Keep neighbouring balls apart in a slow slewing bearing: thirty 20 mm steel balls on a 222 mm circle, which leaves 3.2 mm between them when evenly spread, so the full row must keep some slack for the last ball to go in. The part goes in through a 22 mm hole, rides in grease between two grooved rings that stand 3 mm apart, must not touch their grooves, and carries only the push of one ball on the next at 0.08 rpm. Each bearing takes thirty, so 90,000 are needed a year.

At 90,000 a year and almost no load, an acetal moulding fits: it slides well on steel and costs little.

Each end is a spherical cup of 10.1 mm radius, a little wider than the ball, so the spacer stays centred on its two balls and clear of the grooves as long as both are seated. The balls seat on the edge of the bore, 2.87 mm apart. Against the 3.21 mm available, that leaves about 10 mm of slack in the whole row.

With a spacer in every gap, all that slack can gather at one of them. Its balls then stand almost 13 mm apart, 3 mm more than its own length, so it drops from between them and tips into the grooves, which it must not touch. The slewing ring's designer is therefore asked for a filler in place of one spacer: a soft NBR sleeve, 15 mm outside, 9.4 mm bore and 15 mm long. It goes in after the last ball, which still has the slack it needs, and is squeezed by about 2.2 mm to pass between its two balls. That leaves only about 0.2 mm of slack, so the spacers stay seated. An error of 0.05 mm in each of the other twenty-nine spacers would add up to about 1.5 mm, so the sleeve is cut to length to suit each batch of them. The rows then take 87,000 spacers a year, which the brief's 90,000 covers. The row still lacks this sleeve, and until it has one, a spacer can touch the grooves.

The outside is 17 mm, 3 mm less than the ball, so with the spacer seated only the balls touch the raceways. A 9.4 mm hole through the middle holds grease. The spacer is 9.6 mm long over its rims. It parts at its waist, and both outside and bore have 1 degree of draft from there toward each end.

The model, in build123d:

```python
"""Spacer."""

import math
from build123d import *

SPACER_D, SPACER_BORE, SPACER_WEB, CUP_D, CUP_R = 17, 9.4, 2.9, 15, 10.1


def section(corners, plane=Plane.XZ):
    """Half section through corners (r, z) or (r, z, corner radius)."""
    with BuildSketch(plane) as sketch:
        with BuildLine():
            Polyline([c[:2] for c in corners], close=True)
        make_face()
        for r, z, *radius in corners:
            if radius:
                fillet(sketch.vertices().sort_by_distance((r, z, 0))[0], radius[0])
    return sketch.sketch


SPACER_HALF = SPACER_WEB / 2 + CUP_R - math.sqrt(CUP_R**2 - (CUP_D / 2) ** 2)

lean = SPACER_HALF * math.tan(math.radians(1))
with BuildPart() as spacer:
    revolve(section([(SPACER_BORE / 2, 0), (SPACER_BORE / 2 + lean, SPACER_HALF), (SPACER_D / 2 - lean, SPACER_HALF), (SPACER_D / 2, 0),
                     (SPACER_D / 2 - lean, -SPACER_HALF), (SPACER_BORE / 2 + lean, -SPACER_HALF)]), Axis.Z)
    with Locations([(0, 0, way * (SPACER_WEB / 2 + CUP_R)) for way in (1, -1)]):
        Sphere(CUP_R, mode=Mode.SUBTRACT)

result = spacer.part
```
